- Base of a post that carries a wire spool on a robot's turntable.
- Datum: the post's centre line.
- The post is a steel box section, 35 mm square with 3 mm walls, 252 mm tall.
- Turntable: a milled iron face with M6 threads, 14 mm deep, at ±29 and ±19 mm.
- A full spool weighs 160 N. It hangs 51 mm off the centre line in the ±29 direction and 94 mm in the ±19 direction.
- Swing starts and stops add sideways shaking.
- Screws must be reachable with the post in place.
- Indoors, dust and spatter.
- Yearly quantity: 300.

The spool's larger moment is 160 N × 0.094 m = 15 N m. Across the 38 mm between screw rows that is about 400 N on one pair of M6, so the screws have plenty in hand even with shaking. The foot mainly has to stay flat and give the weld enough metal.

It is a single plate of S235, 7.94 mm thick and 76 × 56 mm, laser-cut with its four 6.6 mm holes and 8 mm corner radii. No machining is needed. Mild steel welds readily to the post.

In the long direction the screw heads clear the post's faces by 6.5 mm, which leaves space for the weld and for a key. M6 × 20 screws reach 12 mm into the iron. The foot is powder-coated together with the post after welding, so the joint is covered too.

The part in CadQuery (millimetres):

```python
"""Post foot."""

import cadquery as cq

THICK_PLATE = 7.94
CLEAR = {3: 3.4, 4: 4.5, 5: 5.5, 6: 6.6, 8: 9, 10: 11, 12: 13.5}

POST_FOOT = (76, 56)
POST_SCREWS = [(u, v) for u in (-29, 29) for v in (-19, 19)]

result = (
    cq.Workplane("XY")
    .rect(*POST_FOOT)
    .extrude(THICK_PLATE)
    .edges("|Z")
    .fillet(8)
    .faces(">Z")
    .workplane(origin=(0, 0, THICK_PLATE))
    .pushPoints(POST_SCREWS)
    .hole(CLEAR[6])
)
```
